This is the blade that a ratchet cutter turns, tooth by tooth, through 30 mm copper or aluminium cable. The user first swings it round by one finger.

Datum: its pivot, a 7.95 mm journal. It runs in a 5.8 mm gap between the fixed blade and a cover, shearing on the fixed blade's face. A fixed post leaves room out to a radius of 60.4 mm.

A drive pawl with a single round nose of 0.75 mm radius pushes the rim clockwise near -50°, moving it 3.9° a squeeze; keep about 1° of that for play and stretch. A holding pawl engages near -26°. Both must stay in mesh through about 95° of cutting. The drive pawl's thrust reaches 7.4 kN on a jam, with 17 kN at the edge.

Our smallest milling cutter is 1.5 mm, and we can't broach. Quantity: 10,000 a year.

With 3.9° of drive and 1° in reserve, a tooth can take 2.8°, or 2.9 mm at a 60 mm radius. That is coarse enough for gullets of 0.8 mm radius, which the 1.5 mm cutter reaches. The 53 teeth span 146°, more than the 95° of cutting plus the 24° between the pawls. Their steep flanks take the thrust, and their sloping backs lift the pawls.

The blade is 42CrMo4 plate, blanked with a smooth rim, milled, hardened to 52 HRC and ground to 5.6 mm, so it has 0.2 mm of freedom in the gap. The edge is 40°, with a flatter 27° bevel behind it at the throat to thin the blade there.

An oval hole, 23.6 by 12.6 mm, takes the finger. A 1 mm chamfer under the tip leads it onto the fixed blade's face. The tip is slim, and a full squeeze on a solid bar there would break it.

CAD program (CadQuery, mm):

```python
"""Moving blade."""

from math import cos, hypot, radians, sin, tan
import cadquery as cq

PLATE = 5.6  # 6 mm plate, ground on both faces
RUN = 0.1
BOLT_D = 8
RIM, APEX, GULLET = 60, 58.1, 0.8  # APEX: where a tooth's back and the next flank would meet
PITCH, LAND, LEAN = 2.8, 0.4, 0.6  # degrees
FIRST_TOOTH, TEETH = 28.3, 53
SICKLE = [(-49.5, 3.2, 2), (-30.5, 7, 34), (-15, -6.3, 8), (8, -11.5, 8), (8, 8.3, 8), (-5, 8.3, 4), (-17.3, 29.3, 12),
          (24, 44.5, 20), (41, 27.5, 40), (47.5, 17, 1), (53.3, 19.2, 1.5)]
FINGER_HOLE, FINGER_SIZE, FINGER_TURN = (-38.7, 22.7), (11.8, 6.3), 60
EDGE_ANGLE, HOLLOW_ANGLE = 40, 27
SICKLE_EDGE = [(43, 12, 0), (33.5, 28, 30), (21.5, 44, 12), (-17.7, 29.8, 12.3), (-4.2, 6.5, 10), (13, 21, 0)]
SICKLE_HOLLOW = [(19, 31, 0), (14, 39.3, 4), (-15.2, 29.4, 8), (-5.5, 12.3, 8), (12, 27, 0)]
CHAMFER, TIP_LEAD = 1, ((44.6, 15.9), (56.2, 20.3))


def radial(radius, angle):
    return radius * cos(radians(angle)), radius * sin(radians(angle))


def outline(corners):
    """A closed outline from corners with their radii."""
    path = cq.Workplane("XY")
    points = [cq.Vector(x, y, 0) for x, y, _ in corners]
    for i, (_, _, r) in enumerate(corners):
        point = points[i]
        start = end = point
        if r:
            back = (points[i - 1] - point).normalized()
            ahead = (points[(i + 1) % len(points)] - point).normalized()
            half = back.getAngle(ahead) / 2
            start = point + back * (r / tan(half))
            end = point + ahead * (r / tan(half))
            middle = point + (back + ahead).normalized() * (r / sin(half) - r)
        path = path.lineTo(start.x, start.y) if i else path.moveTo(start.x, start.y)
        if r:
            path = path.threePointArc((middle.x, middle.y), (end.x, end.y))
    return path.close()


def fanned(corners, start):
    """Corners from (distance, angle, radius)."""
    return [(*radial(d, start + angle), r) for d, angle, r in corners]


def saw_teeth():
    """The sickle's teeth, anticlockwise: land, steep flank, gullet, sloping back."""
    tooth = [(RIM, -LEAN - LAND, 0), (RIM, -LEAN, 0), (APEX, 0, GULLET)]
    return [corner for k in range(TEETH) for corner in fanned(tooth, FIRST_TOOTH + k * PITCH)][:-1]


def bevel(edge, angle):
    """What a bevel takes off: it opens from the edge, at z = 0, through the plate."""
    return outline(edge).extrude(PLATE, taper=angle - 90)


def lead_in(ends):
    """What a chamfer along a straight edge takes off the face at z = 0."""
    (x0, y0), (x1, y1) = ends
    dx, dy = x1 - x0, y1 - y0
    across = cq.Plane(origin=(x0, y0, 0), xDir=(-dy, dx, 0), normal=(dx, dy, 0))
    wide, narrow = CHAMFER + RUN / 4, RUN / 4
    return (
        cq.Workplane(across)
        .polyline([(-wide, 0), (wide, 0), (narrow, CHAMFER), (-narrow, CHAMFER)])
        .close()
        .extrude(hypot(dx, dy))
    )


blade = (
    outline(SICKLE + saw_teeth())
    .moveTo(0, 0)
    .circle(BOLT_D / 2)
    .moveTo(*FINGER_HOLE)
    .ellipse(*FINGER_SIZE, rotation_angle=FINGER_TURN)
    .extrude(PLATE)
    .cut(bevel(SICKLE_HOLLOW, HOLLOW_ANGLE))
    .cut(bevel(SICKLE_EDGE, EDGE_ANGLE))
    .cut(lead_in(TIP_LEAD))
)

result = blade
```
